- Purpose: magnetise one tooth of a 24-tooth motor core. Eight coils in series form a phase, in one unbroken wire.
- Tooth: 2.8 mm wide and 10 mm long, with a 0.12 mm insulating skin. Wire can lie between radius 18.4 and 24.6 mm.
- Neighbouring teeth stand 15° away with equal coils, so this coil must stay within 7.5° of its tooth's middle.
- The slots open outward through 2.4 mm mouths.
- Front: the turning cap is 2.25 mm from the core. Rear: the housing is 3.25 mm away, and connecting wires share that space. Both ends of the coil leave at the rear.
- Voltage: each turn generates about 0.103 V at 1,700 rpm, and a phase may generate 12.5 V.
- Current: 5.3 A lasting, 44 A for 0.2 s.
- 18,000 a year wound this way round.

The voltage sets the turns: 12.5/(8 × 0.103) = 15.2, so 15. After that, the thickest wire that fits gives the least heat.

Enamelled copper of 0.6, or 0.64 over the enamel, goes on in two layers. Nine turns run outward and fill the tooth's length. Six come back in the hollows of the first layer. A seventh would cross the 7.5° line into the next coil.

One coil holds about 0.47 m of wire: 0.0175 × 0.47/0.283 = 0.029 ohm.

The wire is wound in place on the tooth, through the slot mouths, so it needs no cut between coils. Its bends have a 0.6 radius and carry it along the tooth by a quarter of a pitch each. In front, the outer layer reaches 1.6 from the core, which leaves 0.65 to the cap. Behind, it reaches 1.9. Both tails end at the rear, ready for the connecting wires.

The part in FreeCAD (millimetres):

```python
"""Coil. Fifteen turns in two layers, which fill 45% of the slots. The flyer enters and leaves at the rear, and doesn't cut the wire.

Each bend is two arcs, which carry the wire a quarter of a pitch along the tooth."""

import math
import FreeCAD as App
import Part
from FreeCAD import Vector

TOOTH_W = 2.8
SHEET_T, SHEETS = 0.2, 50
EPOXY_T = 0.12
STACK_L = SHEETS * SHEET_T
TURNS, FIRST_LAYER = 15, 9
WIRE_D, WIRE_PITCH = 0.6, 0.64  # bare, and over the enamel
COIL_START = 18.8  # from the axis to the first wire
COIL_HALF_W = TOOTH_W / 2 + EPOXY_T + WIRE_D / 2 + 0.01
COIL_CORNER = 0.6
FRONT_TURNS, REAR_TURNS = (0.65, 1.3), (0.65, 1.6)  # how far each layer's end turns stand off the stack
TAIL_L = 0.4


def coil_wires():
    """Where each straight of the wire lies beside a tooth along +x: the first layer runs outward, and the second back in its hollows."""
    turn_round, nested = 2 * FIRST_LAYER, WIRE_PITCH * math.sin(math.radians(60))
    steps = [*range(turn_round), *range(turn_round - 1, 0, -1)][:2 * TURNS]
    return [(COIL_START + step * WIRE_PITCH / 2, (COIL_HALF_W + nested * (k >= turn_round)) * (-1) ** k) for k, step in enumerate(steps)]


def coil_corners():
    """The corners of the wire's path round the tooth, from tail to tail."""
    corners = []
    for k, (x, y) in enumerate(coil_wires()):
        layer = k >= 2 * FIRST_LAYER
        climbing = k in (2 * FIRST_LAYER - 1, 2 * FIRST_LAYER)
        rear = TAIL_L if k in (0, 2 * TURNS - 1) else sum(REAR_TURNS) / 2 if climbing else REAR_TURNS[layer]
        corners += [Vector(x, y, STACK_L + rear), Vector(x, y, -FRONT_TURNS[layer])][::(-1) ** k]
    return corners


def arc_middle(start, tangent, end):
    """The point halfway along the arc that leaves start along the unit tangent and reaches end."""
    chord = end - start
    halfway = tangent + chord / chord.Length
    return start + halfway * (chord.Length / halfway.dot(halfway))


corners = coil_corners()
path = []
at = corners[0]
for before, a, b in zip(corners[::2], corners[1::2], corners[2::2]):
    down, across, shift = (a - before).normalize(), Vector(0, b.y - a.y, 0).normalize(), Vector((b.x - a.x) / 2, 0, 0)
    bends = [(a - down * COIL_CORNER, down, a + across * COIL_CORNER + shift, across),
             (b - across * COIL_CORNER - shift, across, b - down * COIL_CORNER, -down)]
    reach = math.sqrt(2 * COIL_CORNER ** 2 + shift.x ** 2 / 2) - COIL_CORNER
    for start, way_in, end, way_out in bends:
        middle = (start + end + (way_in - way_out) * reach) / 2
        path.append(Part.LineSegment(at, start).toShape())
        if shift.Length < 1e-9:  # the climb to the second layer stays in one plane, so its bends are single arcs
            path.append(Part.Arc(start, middle, end).toShape())
        else:
            path.append(Part.Arc(start, arc_middle(start, way_in, middle), middle).toShape())
            path.append(Part.Arc(middle, arc_middle(end, -way_out, middle), end).toShape())
        at = end
path.append(Part.LineSegment(at, corners[-1]).toShape())

profile = Part.Wire(Part.Circle(corners[0], Vector(0, 0, 1), WIRE_D / 2).toShape())
coil = Part.Wire(path).makePipeShell([profile], True, False)

result = coil
Part.show(result)
```
